This is the upper half of a toy drone's folding arm; a cover closes it from below. Sizes run from the rotor's axis and the cover's joint plane.

- Hull: an upright post, 7.8 mm thick, stands 54.5 mm inboard. The arm turns 110° on it, under ribs 8.65 mm up.
- Motor: 8.5 x 20 mm, lying 14 to 34 mm inboard with its axis 6.3 mm up. It needs cooling, and twists with 3.8 mN m at stall.
- Its 4.3 mm pinion meets a gear 21.7 mm across round the rotor's axis.
- Rotor: a 5 x 2 mm bush has its top at 11 mm, and a turning 4.6 mm face rests on the arm at 12 mm.
- A sprung plunger, 5.3 mm up, presses on the post with 10 N. Its 3 mm spring ends 41.3 mm inboard.
- Cover screws, 1.4 mm: 12.9 mm outboard, and 44.5 mm inboard at ±3.7.
- Leads leave past the post.
- Lift is 0.5 N; a hand may twist the fold with 0.15 N m.
- 400,000 a year.

Everything goes in from below, so the arm is an open ABS shell, moulded with walls of about 1.1 mm. The shank is 13 mm wide, and the pod 24.6 mm across to clear the gear.

The motor's top lies at 6.3 + 4.25 = 10.55 mm, above the 8.5 mm roof, so a half-round cage rises over it. Four slots of 2.8 x 7.8 mm let heat out. Two clips grip the can 0.09 mm tight and reach 1 mm below its axis. Their mouth is 8.17 mm wide, so the 8.5 mm can snaps in without screws.

The rotor boss is 12 mm high. The bush is pressed up to a 1 mm shoulder, which carries the rotor's lift.

At the root a round hole of 8.05 mm fits over the post. Two lips keep the plunger in the arm before it meets the post, and ribs guide its spring. The root's wall is open 2.9 mm high over 150°, so the leads can pass as the arm turns.

The model, in CadQuery:

```python
"""Rear arm."""

import math
import cadquery as cq

DRAFT = 0.7
PIN_DRAFT = 0.55
MOTOR_PRESS = 0.09
SLIP = 0.1
BUSH_PRESS = 0.03  # 12 MPa in the boss, which ABS bears for good; each bush is shut in between its shoulder and the rotor
SMALL_PILOT = 1.1
SMALL_BOSS = 3.3
POST_D = 8
ARM_HALF = 6.5
POD_R = 12.3
POD_BLEND = 8
ARM_TOP = 8.5
ARM_WALL = 1.1
ARM_SKIN = [(0, 0, 0), (7.2, 0.15, 0.15), (7.85, 0.25, 0.75), (ARM_TOP, 0.55, 5.5)]  # height; inset of the sides and of the pod
ARM_ROOM = [(0, ARM_WALL, ARM_WALL), (6.6, 1.22, 1.22), (7.4, 1.4, 5.8)]
REAR_PIVOT = -54.5
CAGE_X, CAGE_R, SLOTS, SLOT_X, SLOT_PITCH, SLOT_W, SLOT_L = (-40.3, -12.9), 5.3, 4, -32.5, 5.2, 2.8, 7.8
HUMP_X, HUMP_R = -6.8, 3.35
BOSS_D, BOSS_TOP = 7.4, 12
TIP_SCREW_X = 12.9
TIP_BOSS_H = 4.4
REAR_SCREW_X, SCREW_Y = -44.5, 3.7
CLIP_X, CLIP_T, CLIP_WRAP = [SLOT_X + k * SLOT_PITCH for k in (0.5, 2.5)], 1.4, 1  # the motor's two clips, and how far they reach below its axis
CHANNEL_Z, CHANNEL_HALF, SEAT_X, SPRING_D = 5.3, 1.6, -41.3, 3
NOSE_R = 1.1
WIRE_WINDOW = 75
FLANGE, FLANGE_W, DETENT_LIP, DETENT_TRAVEL = (5.4, 6.3), 4.4, (4.15, 5.1), 0.6  # from the pivot: the plunger's flange, and the lips that keep it in the arm
MOTOR_D = 8.5
MOTOR_X = (-34, -14)
MOTOR_Z = 6.3
SHAFT_D = 2
BUSH_D = 5
BUSH_H = 2
UPPER_BUSH_Z = BOSS_TOP - 1 - BUSH_H


def sin(degrees):
    return math.sin(math.radians(degrees))


def cos(degrees):
    return math.cos(math.radians(degrees))


def tan(degrees):
    return math.tan(math.radians(degrees))


def post(d, z0, z1, at=(0, 0), draft=DRAFT):
    """A round boss or cored hole, d across at z0, that narrows toward z1."""
    base, way, height = cq.Vector(*at, z0), cq.Vector(0, 0, z1 - z0), abs(z1 - z0)
    if draft:
        solid = cq.Solid.makeCone(d / 2, d / 2 - height * tan(draft), height, base, way)
    else:
        solid = cq.Solid.makeCylinder(d / 2, height, base, way)
    return cq.Workplane(obj=solid)


def rib(x0, x1, y0, y1, z0, z1, draft=DRAFT):
    """A rib or pocket with these sizes at z0, that narrows toward z1."""
    length, width, less = abs(x1 - x0), abs(y1 - y0), 2 * abs(z1 - z0) * tan(draft)
    return (
        cq.Workplane("XY", origin=((x0 + x1) / 2, (y0 + y1) / 2, z0))
        .rect(length, width)
        .workplane(offset=z1 - z0)
        .rect(length - less, width - less)
        .loft(ruled=True)
    )


def rod(d, x0, x1, z):
    """A cylinder along x."""
    return cq.Workplane("YZ", origin=(x0, 0, z)).circle(d / 2).extrude(x1 - x0)


def lead_in(d, z, way, at=(0, 0), size=0.25):
    """The chamfer at the mouth of a bore that runs from z along way."""
    return post(d + 2 * size, z, z + way * (size + 0.1), at, 45)


def arm_plan(z, side_inset=0.0, pod_inset=0.0):
    """Pod, blends and shank; the root is round."""
    half, pod = ARM_HALF - side_inset, POD_R - pod_inset
    blend = POD_BLEND + side_inset
    centre_x, centre_y = -math.sqrt((pod + blend) ** 2 - (half + blend) ** 2), half + blend
    meet_x, meet_y = centre_x * pod / (pod + blend), centre_y * pod / (pod + blend)
    return (
        cq.Workplane("XY", origin=(0, 0, z))
        .moveTo(REAR_PIVOT, half)
        .lineTo(centre_x, half)
        .tangentArcPoint((meet_x, meet_y), relative=False)
        .threePointArc((pod, 0), (meet_x, -meet_y))
        .tangentArcPoint((centre_x, -half), relative=False)
        .lineTo(REAR_PIVOT, -half)
        .threePointArc((REAR_PIVOT - half, 0), (REAR_PIVOT, half))
        .close()
        .val()
    )


def arm_loft(levels):
    return cq.Workplane(obj=cq.Solid.makeLoft([arm_plan(*level) for level in levels], True))


def arm_window():
    """The opening in the root's wall for the arm's leads."""
    fan = [(-9 * cos(a), 9 * sin(a)) for a in (-WIRE_WINDOW, 0, WIRE_WINDOW)]
    return cq.Workplane("XY", origin=(REAR_PIVOT, 0, -0.01)).polyline([(0, 0), *fan]).close().extrude(2.9)


def motor_clip(x):
    """A land in the cage that is tight on the can and reaches round it below its axis, with a lead-in; the two hold 14 mN m, against 3.8 at stall."""
    r, lip = (MOTOR_D - MOTOR_PRESS) / 2, MOTOR_Z - CLIP_WRAP
    mouth = math.sqrt(r * r - CLIP_WRAP ** 2)
    opening = (
        cq.Workplane("YZ", origin=(x, 0, 0))
        .moveTo(-mouth, lip)
        .threePointArc((0, MOTOR_Z + r), (mouth, lip))
        .lineTo(mouth + 0.6, lip - 1)
        .lineTo(mouth + 0.6, 0)
        .lineTo(-mouth - 0.6, 0)
        .lineTo(-mouth - 0.6, lip - 1)
        .close()
        .extrude(CLIP_T, both=True)
    )
    return (
        rod(2 * (r + 0.4), x - CLIP_T, x + CLIP_T, MOTOR_Z)
        .union(cq.Workplane("XY", origin=(x, 0, MOTOR_Z)).box(2 * CLIP_T, 2 * ARM_HALF - 1.4, 3))
        .cut(opening)
        .intersect(rib(x - CLIP_T / 2, x + CLIP_T / 2, -ARM_HALF, ARM_HALF, MOTOR_Z + CAGE_R, 0))
    )


cover_screws = [(REAR_SCREW_X, side * SCREW_Y) for side in (-1, 1)]
roof, channel = ARM_ROOM[-1][0], CHANNEL_Z + SPRING_D / 2 + 0.15

hump = rod(2 * HUMP_R, CAGE_X[1] - 1, HUMP_X, MOTOR_Z).faces(">X").edges().fillet(0.6)
cage = (
    rod(2 * CAGE_R, *CAGE_X, MOTOR_Z)
    .edges("%CIRCLE")
    .fillet(0.6)
    .union(hump)
    .intersect(cq.Workplane("XY", origin=(0, 0, roof + 0.2)).box(200, 200, 50, centered=(True, True, False)))
)

part = (
    arm_loft(ARM_SKIN)
    .union(cage)
    .union(post(BOSS_D + 0.1, roof + 0.2, BOSS_TOP))
    .union(post(SMALL_BOSS + 0.1, 0, TIP_BOSS_H, (TIP_SCREW_X, 0)))
    .union(rib(POD_R - 0.6, TIP_SCREW_X, -1.6, 1.6, 0, TIP_BOSS_H))
    .cut(arm_loft(ARM_ROOM))
)

# the motor's seat between two walls, the pinion's room, the bush's seat
part = (
    part.cut(rod(MOTOR_D + 0.05, CAGE_X[0] + 1.1, MOTOR_X[1] + 0.05, MOTOR_Z))
    .union(rib(MOTOR_X[1] + 0.05, MOTOR_X[1] + 1.05, -5.8, 5.8, roof + 0.3, 3))
    .union(rib(MOTOR_X[0] - 1.05, MOTOR_X[0] - 0.05, -1.4, 1.4, MOTOR_Z + 4.6, 4))
)
for x in CLIP_X:
    part = part.union(motor_clip(x))
part = (
    part.cut(rod(2 * HUMP_R - 2, MOTOR_X[1] + 1.05, HUMP_X - 1, MOTOR_Z))
    .cut(rib(MOTOR_X[1] - 0.5, MOTOR_X[1] + 1.5, -1, 1, 2, MOTOR_Z + 0.9))
    .cut(post(BUSH_D + 0.15, roof - 1, UPPER_BUSH_Z - 0.3, draft=0))
    .cut(lead_in(BUSH_D - BUSH_PRESS, UPPER_BUSH_Z - 0.3, 1, size=0.1))
    .cut(post(BUSH_D - BUSH_PRESS, roof, UPPER_BUSH_Z + BUSH_H, draft=0))
    .cut(post(SHAFT_D + 0.8, roof, BOSS_TOP, draft=0))
)

# the spring's channel, with the plunger's pocket and lips, and the screw bosses
start, heights = REAR_PIVOT + FLANGE[1] + DETENT_TRAVEL + 0.2, (roof + 0.3, CHANNEL_Z - 1.2)
lip, pocket = [REAR_PIVOT + r for r in DETENT_LIP], FLANGE_W / 2 + SLIP
part = (
    part.union(rib(start, SEAT_X + 0.5, CHANNEL_HALF, CHANNEL_HALF + 1, *heights).mirror("XZ", union=True))
    .union(rib(*lip, NOSE_R + SLIP, pocket + 0.8, *heights).mirror("XZ", union=True))
    .union(rib(lip[0] + 0.1, REAR_SCREW_X, pocket, pocket + 1.1, *heights).mirror("XZ", union=True))
    .union(rib(SEAT_X, SEAT_X + 1, -CHANNEL_HALF - 1, CHANNEL_HALF + 1, roof + 0.3, CHANNEL_Z - 1.8))
    .union(rib(lip[0] + 0.15, SEAT_X + 0.5, -2.5, 2.5, roof + 0.3, channel, 0))
)
for x, y in cover_screws:
    part = part.union(post(SMALL_BOSS + 0.2, roof + 0.3, 0, (x, y)))
    part = part.union(rib(x - 1.3, x + 1.3, y, math.copysign(ARM_HALF - 0.7, y), roof + 0.3, 0))
part = part.cut(post(SMALL_PILOT + 0.05, 0, TIP_BOSS_H - 1, (TIP_SCREW_X, 0), PIN_DRAFT))
for at in cover_screws:
    part = part.cut(post(SMALL_PILOT + 0.05, 0, 6.6, at, PIN_DRAFT))

slots = (
    cq.Workplane("XY", origin=(0, 0, roof - 0.2))
    .pushPoints([(SLOT_X + k * SLOT_PITCH, 0) for k in range(SLOTS)])
    .rect(SLOT_W, SLOT_L)
    .extrude(5)
    .edges("|Z")
    .fillet(0.9)
)
part = (
    part.cut(arm_window())
    .cut(slots)
    .cut(post(POST_D + 0.05, roof - 1, ARM_TOP, (REAR_PIVOT, 0), 0))
)

result = part
```
